This carries a joint's motor. Datum: rear face, z forwards, angles from +x.

- Housing: 57 mm outside, 49 mm bore, face at z 1.3; six M1.6 screws on 52.2 mm from 30°.
- Stator: 27 mm bore with a round key, 2.9 mm at radius 13.8, 180°; stack from z 8 to 23, end turns down to z 6.5 between 31 and 41 mm. Torque 1.88 N m.
- Stator plug: arc 2.9 mm wide, radius 16.8, 240 to 300°.
- Rotor bearings: 13 mm outside, 4 wide, from z 11.9 and 20.5.
- Driver board: top at z 2.4, M2 screws at radius 20.5, 30/150/270°. Its capacitor, 6.6 mm wide at (9, -0.7), reaches z 10.1. Seven 1210 capacitors, at x -8.3, 0.3 and 8.9 with y -7.1 and -10.4, and at (0.3, -13.7), reach z 4.9.
- Cover: M2 screws, same radius, 90/204/330°, lands at z 1.1 on a 45.15 mm circle. Foam gasket, 45.3 to 48.3 mm, squeezed from 0.8 to 0.55 mm.
- Sockets: 60° and 120°, 15.4 mm wide, z 0.55 to 5.75, inner face at 18.3. Anchor lugs stand out 0.7 mm each side, 2 mm long, at 24.2; foam tape, 2.5 mm wide from 20.6, is squeezed from 0.8 to 0.55 mm.
- Encoder wheel, radius 9, 90°: 10.4 mm to z 6.7, 5.2 mm to 9.3, 2 mm pin.

Up to 80 °C; 2,000 yearly.

The stator seat and both bearing seats keep the air gap even, and the spigot keeps the rotor in line with the housing. I turn all four in one chucking from 6061-T6 bar, back-boring the lower bearing's seat, then mill the driver's room.

A 26.96 mm tower carries the stator, bonded, with a round keyway against turning. The bearing seats are 12.99 mm. At 80 °C the aluminium grows about 0.009 mm more than the rings, so at these sizes a trace of the 0.01 mm press remains. A seat at M6's upper limit, 12.996 mm, and a ring at its lower limit, 12.992 mm, leave 0.013 mm of play when hot, so both outer rings also need retaining compound. An 11 mm bore between them forms both shoulders. A groove 9 mm deep lightens the tower and leaves 1.25 mm round the upper bearing.

The end turns lie in a trough with 0.3 mm below them; over the sockets its floor is open, since their pockets reach 0.1 mm above it. At the rear, milled bays leave six bosses: three are cut back to z 2.4 for the board, and three stand at z 1.1 for the cover. The socket pockets open to the rear, so board and sockets come out together. Separate pockets clear the capacitors and the encoder wheel.

CAD program (build123d, mm):

```python
"""Stator base. Its rear face lies on z 0, as in the brief; the levels named _z count from the cover's outside, 1 mm further back."""

from math import cos, radians, sin
from build123d import *

body_d = 57
base_flange_t = 1.3
cover_t = 1
rim_chamfer, lead_in, edge_break = 0.4, 0.3, 0.15
spigot_play = 0.02
glue_gap = 0.02
bearing_press = 0.01
mount_angle = 30
M1_6 = (1.6, 0.35, 1.25, 1.8)
M2 = (2, 0.4, 1.6, 2.2)
base_head_d = 2.4
head_sunk = 0.1
base_countersink_d = base_head_d + 2 * head_sunk
rotor_bearing = (5, 13, 4, 7.6)  # 695-ZZ
rotor_seat_d = rotor_bearing[1] - bearing_press  # fit M6
shoulder_h = 1
stator_bore = 27
stator_key_d = 3
stator_key_r = 13.8
stator_key_angle = 180
bearing_entry_d = 13.2
motor_bore = 49
rear_circle, rear_count = 52.2, 6  # 1.5 d from the rim and 0.8 from the housing's bore
deck_t, seat_d, trough_d, trough_depth = 1.1, 30.4, 41.8, 1.1  # the winding's end turns lie in the trough
well_d, bay_r, bay_w, boss_sweep = 36, 20, 6, 30
cover_pilot_d = 45.2
cover_pilot_h = 1.1
seal_gap = 0.55
rebate_d = 48.4
boss_r, board_screw_angles = 20.5, (30, 150, 270)
cover_screw_angles = (90, 204, 330)  # uneven, so that the cover goes on only with its pad under the MOSFETs
moat_r, moat_w, moat_depth = 9.5, 3.5, 9  # lightens the stator's seat
socket_angles = (60, 120)
socket_w, socket_h, socket_l, socket_r, window_play = 15.4, 5.2, 9, 18.3, 0.1
power_leg_d = 1.5
leg_way_w = 13
lug_l, lug_w, lug_back, lug_slot_w = 2, 0.7, 3.1, 2.5  # anchor lugs, behind the socket's face
tape_r = 20.6
plug_r, plug_w, plug_play = 16.8, 2.9, 0.1
phase_angles = (240, 255, 300)
encoder_module = 0.4
pinion_teeth = 21
wheel_teeth = 24
wheel_r, wheel_angle = encoder_module * (pinion_teeth + wheel_teeth) / 2, 90
wheel_h = 5.3
wheel_room_d, wheel_room_h, wheel_hub_room_d, wheel_float = 11, 3.1, 6, 0.15  # the float is each way
axle_foot_d = 2
sensor_gap = 0.7
board_t = 1
chip_h = 0.9
bridge_pitch = 8.6
ceramic_l, ceramic_w, ceramic_pitch, ceramics_at = 3.2, 2.5, 3.3, (0.3, -7.1)  # the bridge's 1210 capacitors: two for each phase and a third in the middle
ceramic_room_h, ceramic_play, ceramic_corner = 3, 0.6, 1.5  # they are 2.5 high, and stand under a recess of the base
can_at, can_room_d, can_room_h = (9, -0.7), 7.4, 8.5  # the board's tall capacitor stands in a pocket of the stator's seat
base_z = cover_t
housing_z = base_z + base_flange_t
socket_z = base_z + seal_gap
roof_z = socket_z + socket_h + seal_gap
board_z = socket_z + (socket_h - power_leg_d) / 2 - board_t
encoder_z = board_z + board_t + chip_h + sensor_gap
ceiling_z = 6.1
stack_z = 9
upper_bearing_z, lower_bearing_z = 21.5, 12.9
UPRIGHT, OUTWARD = (Align.CENTER, Align.CENTER, Align.MIN), (Align.MIN, Align.CENTER)


def polar(r, angle):
    return r * cos(radians(angle)), r * sin(radians(angle))


def above(foot, corners):
    """Corners (diameter, level, chamfer) of a turned piece, measured from its own foot."""
    return [(d, round(z - foot, 3), *cut) for d, z, *cut in corners]


def half_section(corners):
    """The sketch that a turned piece is revolved from."""
    with BuildSketch(Plane.XZ) as sketch:
        Polygon(*[(d / 2, z) for d, z, *_ in corners], align=None)
        for d, z, *cut in corners:
            if cut:
                chamfer(sketch.vertices().sort_by_distance((d / 2, z))[0], cut[0])
    return sketch.sketch


def between(angles, margin):
    """The arcs from each of these angles to the next, a margin short at both ends."""
    angles = sorted(angles)
    return [(a + margin, b - margin) for a, b in zip(angles, [*angles[1:], angles[0] + 360])]


def curved_slots(r, width, arcs):
    with BuildSketch() as sketch:
        for start, end in arcs:
            SlotArc(Edge.make_circle(r, start_angle=start, end_angle=end), width)
    return sketch.sketch


def socket_windows(from_r, width):
    with BuildSketch() as sketch:
        for a in socket_angles:
            with PolarLocations(from_r, 1, a):
                Rectangle(body_d / 2, width, align=OUTWARD)
    return sketch.sketch


push_stop_r = socket_r - window_play
pull_stop_r = socket_r + socket_l - lug_back + lug_l / 2 + window_play


def socket_rooms():
    """The rear wall takes the push of a plug and the lugs' slots its pull; the side walls squeeze the sealing tape."""
    with BuildSketch() as sketch:
        add(socket_windows(tape_r, socket_w + 2 * window_play))
        for a in socket_angles:
            with PolarLocations(push_stop_r, 1, a):
                RectangleRounded(pull_stop_r - lug_slot_w / 2 - push_stop_r, socket_w + 2 * seal_gap, lug_slot_w / 2, align=OUTWARD)
            with PolarLocations(tape_r, 1, a):
                Rectangle(pull_stop_r - lug_slot_w / 2 - tape_r, socket_w + 2 * seal_gap, align=OUTWARD)
            with PolarLocations(pull_stop_r - lug_slot_w / 2, 1, a):
                SlotCenterToCenter(socket_w + 2 * lug_w, lug_slot_w, 90)
    return sketch.sketch


deck_z, tower_z = ceiling_z + deck_t, upper_bearing_z + rotor_bearing[2]
rim_z = deck_z + trough_depth
stator_base_section = above(base_z, [
    (body_d, base_z, edge_break), (body_d, housing_z, edge_break),
    (motor_bore - spigot_play, housing_z), (motor_bore - spigot_play, rim_z, lead_in),
    (seat_d, rim_z), (seat_d, stack_z),
    (stator_bore - 2 * glue_gap, stack_z), (stator_bore - 2 * glue_gap, tower_z, rim_chamfer),
    (rotor_seat_d, tower_z, lead_in), (rotor_seat_d, upper_bearing_z),
    (rotor_bearing[1] - 2 * shoulder_h, upper_bearing_z), (rotor_bearing[1] - 2 * shoulder_h, lower_bearing_z + rotor_bearing[2]),
    (rotor_seat_d, lower_bearing_z + rotor_bearing[2]), (rotor_seat_d, lower_bearing_z),
    (bearing_entry_d, lower_bearing_z - lead_in), (bearing_entry_d, ceiling_z, lead_in),
    (well_d, ceiling_z), (well_d, base_z + cover_pilot_h),
    (cover_pilot_d, base_z + cover_pilot_h), (cover_pilot_d, base_z + seal_gap, edge_break),
    (rebate_d, base_z + seal_gap), (rebate_d, base_z)])
wheel_at = polar(wheel_r, wheel_angle)
wheel_room_z, wheel_seat_z = encoder_z + wheel_room_h, encoder_z + wheel_h + wheel_float
can_room_z, ceramic_room_z = board_z + board_t + can_room_h, board_z + board_t + ceramic_room_h
board_screw_places = [polar(boss_r, a) for a in board_screw_angles]
cover_screw_places = [polar(boss_r, a) for a in cover_screw_angles]
bay_arcs = between(board_screw_angles + cover_screw_angles, boss_sweep / 2)
board_boss_arcs = [(a - boss_sweep / 2, a + boss_sweep / 2) for a in board_screw_angles]
plug_arc = (phase_angles[0], phase_angles[-1])


def ceramics_recess():
    x, y = ceramics_at
    with BuildSketch() as sketch:
        with Locations((x, y - ceramic_pitch / 2)):
            RectangleRounded(2 * bridge_pitch + ceramic_l + 2 * ceramic_play, ceramic_pitch + ceramic_w + 2 * ceramic_play, ceramic_corner)
        with Locations((x, y)):
            RectangleRounded(ceramic_l + 2 * ceramic_play, plug_r + y, ceramic_corner, align=(Align.CENTER, Align.MAX))
    return sketch.sketch


with BuildPart() as base:
    revolve(half_section(stator_base_section), Axis.Z)
    # Trough of the end turns, and way for the motor plug
    with BuildSketch(Plane.XY.offset(deck_z - base_z)):
        Circle(trough_d / 2)
        Circle(seat_d / 2, mode=Mode.SUBTRACT)
    extrude(amount=trough_depth, mode=Mode.SUBTRACT)
    extrude(curved_slots(plug_r, plug_w + plug_play, [plug_arc]), deck_z - base_z, mode=Mode.SUBTRACT)
    # The driver's room: six bays leave six bosses, three of them cut back to carry the board
    extrude(curved_slots(bay_r, bay_w, bay_arcs), ceiling_z - base_z, mode=Mode.SUBTRACT)
    extrude(curved_slots(bay_r, bay_w, board_boss_arcs), board_z + board_t - base_z, mode=Mode.SUBTRACT)
    extrude(socket_windows(well_d / 2 - bay_w, leg_way_w), ceiling_z - base_z, mode=Mode.SUBTRACT)
    extrude(socket_rooms(), roof_z - base_z, mode=Mode.SUBTRACT)
    with Locations(*board_screw_places, *cover_screw_places):
        Hole(M2[0] / 2)
    with Locations(Plane.XY.rotated((180, 0, 0))):
        with PolarLocations(rear_circle / 2, rear_count, mount_angle):
            CounterSinkHole(M1_6[3] / 2, base_countersink_d / 2, base_flange_t, 90)
    # Room and pin hole of the encoder wheel, and rooms of the capacitors
    for d, top in ((wheel_room_d, wheel_room_z), (wheel_hub_room_d, wheel_seat_z), (axle_foot_d, tower_z - moat_depth)):
        with Locations(wheel_at):
            Cylinder(d / 2, top - base_z, align=UPRIGHT, mode=Mode.SUBTRACT)
    with Locations(can_at):
        Cylinder(can_room_d / 2, can_room_z - base_z, align=UPRIGHT, mode=Mode.SUBTRACT)
    extrude(ceramics_recess(), ceramic_room_z - base_z, mode=Mode.SUBTRACT)
    # Lightening groove and keyway in the stator's seat
    with BuildSketch(Plane.XY.offset(tower_z - base_z)):
        Circle(moat_r + moat_w / 2)
        Circle(moat_r - moat_w / 2, mode=Mode.SUBTRACT)
    extrude(amount=-moat_depth, mode=Mode.SUBTRACT)
    with BuildSketch(Plane.XY.offset(stack_z - base_z)):
        with Locations(polar(stator_key_r, stator_key_angle)):
            Circle(stator_key_d / 2)
    extrude(amount=tower_z - stack_z, mode=Mode.SUBTRACT)

result = base.part
```
